A double-acting air piston for a small gripper, also pushed down by a spring. Heights are from the cylinder's floor with the piston at its lowest.

- Bore: 32 mm, hard anodised. Seal: quad ring 28.3 x 1.78.
- Air enters below height 2.7 and above 10.3; the seal must stay between them over a 4.96 mm stroke.
- The floor is thin inside a 16 mm circle, so the piston should also bear outside it. Air must get underneath.
- Rod: 5.94 mm, central, lower end at 2.3, held by an M3 x 8 countersunk screw from below. Anaerobic sealant on the rod's end face and under the screw's head shuts the hole through the piston.
- Spring: 26 mm outside, 21.2 mm inside, lower end at 1.8, 110 to 161 N.
- Upper stop: a fixed 13 mm boss whose end is at 8.76.
- 8 bar, dry air, frequent strokes against both stops. 1,000 a year; up to 25 g.

Both stops and the spring's end beat on this piece. Free-cutting steel takes that with only blackening, turns quickly, and at about 20 g stays inside the mass limit. Aluminium would be lighter but would want a hard coat.

Rim, seal groove, cup and rod pilot are turned in one chucking. The cup's floor is at 3.8 mm, so it meets the boss after 4.96 mm. A milled ring groove, 2 mm deep, seats the spring and leaves 1.4 mm below it.

Underneath, an 18 mm pad stands 0.4 mm proud. It reaches past the thin part of the cylinder's floor and leaves a gap for the opening air.

The seal groove is 28.9 mm in diameter, which squeezes the quad ring by (1.78 − 1.55) / 1.78 = 13%. It runs from 2.9 to 5.05 mm, clear of both air inlets over the stroke. A 1.5 mm deep pilot centres the rod, and the countersink sets the screw's head 0.1 mm below the pad.

CAD program (build123d, mm):

```python
"""Piston. z = 0 is the pad that lands on the cylinder's floor."""

from build123d import *

EDGE = 0.3  # edge break at the cup's mouth
QUAD_GROOVE_W = 2.15
GUIDE_D = 6  # H7
SPRING_SEAT_D = 26.8
PISTON_D, PISTON_H, PISTON_FLOOR, PISTON_CHAMFER = 31.8, 6.8, 3.8, 1
PAD_D, PAD_H = 18, 0.4  # reaches past the thin part of the cylinder's floor, and lets the air under the piston
PISTON_GROOVE_D, PISTON_GROOVE_Z = 28.9, 2.9  # quad ring 28.3 x 1.78, squeezed 13%
SPRING_HUB_D, SPRING_SINK = 20.4, 2  # the spring's groove in the cup's floor
ROD_PILOT, ROD_EDGE = 1.5, 0.2
ROD_SCREW_HOLE = 3.4
SINK_D, SINK_UNDER = 6.72, 0.1  # ISO 10642 M3 head, and how deep it lies


def under(x, y, z=0):
    return Location((x, y, z), (180, 0, 0))


r, groove, cup = PISTON_D / 2, PISTON_GROOVE_D / 2, SPRING_SEAT_D / 2
with BuildPart() as piston:
    with BuildSketch(Plane.XZ):
        Polygon(
            (0, 0), (PAD_D / 2, 0), (PAD_D / 2 + PAD_H, PAD_H), (r - PISTON_CHAMFER, PAD_H), (r, PAD_H + PISTON_CHAMFER),
            (r, PISTON_GROOVE_Z), (groove, PISTON_GROOVE_Z), (groove, PISTON_GROOVE_Z + QUAD_GROOVE_W), (r, PISTON_GROOVE_Z + QUAD_GROOVE_W),
            (r, PISTON_H - PISTON_CHAMFER), (r - PISTON_CHAMFER, PISTON_H), (cup + EDGE, PISTON_H), (cup, PISTON_H - EDGE),
            (cup, PISTON_FLOOR), (GUIDE_D / 2 + ROD_EDGE, PISTON_FLOOR), (GUIDE_D / 2, PISTON_FLOOR - ROD_EDGE),
            (GUIDE_D / 2, PISTON_FLOOR - ROD_PILOT), (0, PISTON_FLOOR - ROD_PILOT), align=None)
    revolve(axis=Axis.Z)
    with BuildSketch(Plane.XY.offset(PISTON_FLOOR)):
        Circle(cup)
        Circle(SPRING_HUB_D / 2, mode=Mode.SUBTRACT)
    extrude(amount=-SPRING_SINK, mode=Mode.SUBTRACT)
    with Locations(under(0, 0)):
        CounterSinkHole(ROD_SCREW_HOLE / 2, SINK_D / 2 + SINK_UNDER, PISTON_H, 90)

result = piston.part
```
